Forty covers a year are needed for the back of a welding turntable's frame. A bare copper bar passes through the cover and carries the welding return current.

Positions are from the middle of the opening, seen from behind.

- Opening: 934 x 249 mm, framed by square tubes with 6 mm corner radii.
- M6 threads, flush with the tubes' outer faces, at x = ±455, z = ±112.5.
- Bar: 31.75 mm wide and 12.7 mm high, centred at x = +170, z = -78.6. It stands 47 mm out of the frame.
- The cover is earthed through the frame and must not touch the bar.
- It must come off without moving the bar.
- Spatter and grinding dust.

If the bar touched the cover, welding current would find its way into the frame. The window is therefore 43.75 x 24.7 mm, which leaves 6 mm of air on every side. That is more than the play of the screws can use up. Being closed all round, the window keeps most dust out, and the panel still draws straight off over the bar's end once the cable is unbolted.

Nothing loads the panel, so 1.5 mm DC01 sheet is enough, laser-cut with all its openings in one pass and powder-coated. There are no bends.

It measures 948 x 263 mm and laps the opening by 7 mm. A smaller lap than 6 mm would rest on the tubes' rounded corners instead of their flats. Four 7 mm holes take the M6 screws with play for the welded frame.

The model, in CadQuery:

```python
"""Rear panel, drawn lying flat: x is as seen from behind, y is the height (z on the frame), and the face z = 0 lies on the tubes."""

import cadquery as cq

INCH = 25.4
LOOSE = {5: 6, 6: 7}  # clearance holes over threads in the welded frame
GA16 = 1.52


def grid(dx, dy):
    return [(-dx / 2, -dy / 2), (dx / 2, -dy / 2), (dx / 2, dy / 2), (-dx / 2, dy / 2)]


FRAME_L = 1080
FRAME_H = 500
TUBE = 2.875 * INCH
FLOOR_GAP = 105  # under the lower rails
LOWER_TOP, UPPER_BOTTOM = FLOOR_GAP + TUBE, FRAME_H - TUBE
LONG_RAIL = FRAME_L - 2 * TUBE
TAB_HOLE = 12
STRAP_T = 0.375 * INCH
STRAP_L = UPPER_BOTTOM - LOWER_TOP
OPENING_Z = (UPPER_BOTTOM + LOWER_TOP) / 2
PANEL_LAP, PANEL_R, PANEL_SCREW = 7, 3, 6
PANEL_H = STRAP_L + 2 * PANEL_LAP
RETURN_X = -170
BAR_W = 1.25 * INCH
BAR_T = 0.5 * INCH
BAR_GAP = 6
INSULATOR_H = 30
BAR_Z = LOWER_TOP + STRAP_T + INSULATOR_H


def panel(opening, left=None, right=None, thickness=GA16):
    """It laps the opening all round, or ends at the x that is given."""
    left, right = left or -opening / 2 - PANEL_LAP, right or opening / 2 + PANEL_LAP
    return (
        cq.Workplane("XY")
        .center((left + right) / 2, 0)
        .box(right - left, PANEL_H, thickness, centered=(True, True, False))
        .edges("|Z")
        .fillet(PANEL_R)
        .faces(">Z")
        .workplane(origin=(0, 0, 0))
        .pushPoints(grid(opening - 2 * TAB_HOLE, STRAP_L - 2 * TAB_HOLE))
        .hole(LOOSE[PANEL_SCREW])
    )


bar_opening = (
    cq.Workplane("XY")
    .center(-RETURN_X, BAR_Z + BAR_T / 2 - OPENING_Z)
    .rect(BAR_W + 2 * BAR_GAP, BAR_T + 2 * BAR_GAP)
    .extrude(GA16)
    .edges("|Z")
    .fillet(PANEL_R)
)

result = panel(LONG_RAIL).cut(bar_opening)
```
